Each of the two rear cranks in an orbital shaker needs a balance weight, 6,000 a year in all. The cranks turn at up to 300 rpm.

- Out of balance: 7 kg mm, directly opposite the crank's throw.
- It hangs under a flat face of the crank, round a 13.97 mm shaft.
- Two M4 screws from below enter the face 11 mm from the axis, on a line square to the throw.
- An optical switch reaches up to 14 mm below the face, under the weight's path.
- The motor's pulley comes within 50 mm of the crank's axis when the motor is slid fully back to tighten its belt.
- Drips may reach it, so it must not rust.

Height is the tight limit: the switch leaves 14 mm. A 12.7 mm plate passes it with 1.3 mm to spare, and the radius then has to supply the rest of the moment.

A half disc of 48 mm radius does so and stays 2 mm inside the pulley's limit. With the round hub taken off, it gives 2/3 x (48³ - 17³) x 12.7 x 7.85e-6 = 7.0 kg mm. Aluminium of the same outline would give only 2.4, so the material is mild steel.

On the throw side only a hub of 17 mm radius remains, because metal there would work against the balance. Fillets of 3 mm join the two.

The flat outline is laser-cut, with a 14.3 mm bore that slips over the shaft. The two 4.5 mm screw holes are much narrower than the plate is thick, so they are drilled in a jig. Zinc plating keeps rust off.

The model, in build123d:

```python
"""Counterweight."""

from build123d import *

HEAD_SCREW_R = 11
PULLEY_BORE = 14
WEIGHT_R = 48
WEIGHT_HUB_R = 17
WEIGHT_T = 12.7
HEAD_SCREWS = [(0, -HEAD_SCREW_R), (0, HEAD_SCREW_R)]
UP = (Align.CENTER, Align.CENTER, Align.MIN)


def weight_outline():
    with BuildSketch() as outline:
        Circle(WEIGHT_R)
        Rectangle(WEIGHT_R, 2 * WEIGHT_R, align=(Align.MAX, Align.CENTER), mode=Mode.INTERSECT)
        Circle(WEIGHT_HUB_R)
        fillet(outline.vertices().filter_by_position(Axis.X, -0.1, 0.1), 3)
        Circle(PULLEY_BORE / 2 + 0.15, mode=Mode.SUBTRACT)
    return outline.sketch


with BuildPart() as weight:
    extrude(weight_outline(), WEIGHT_T, dir=(0, 0, 1))
    with Locations(*HEAD_SCREWS):
        Cylinder(2.25, WEIGHT_T, align=UP, mode=Mode.SUBTRACT)

result = weight.part
```
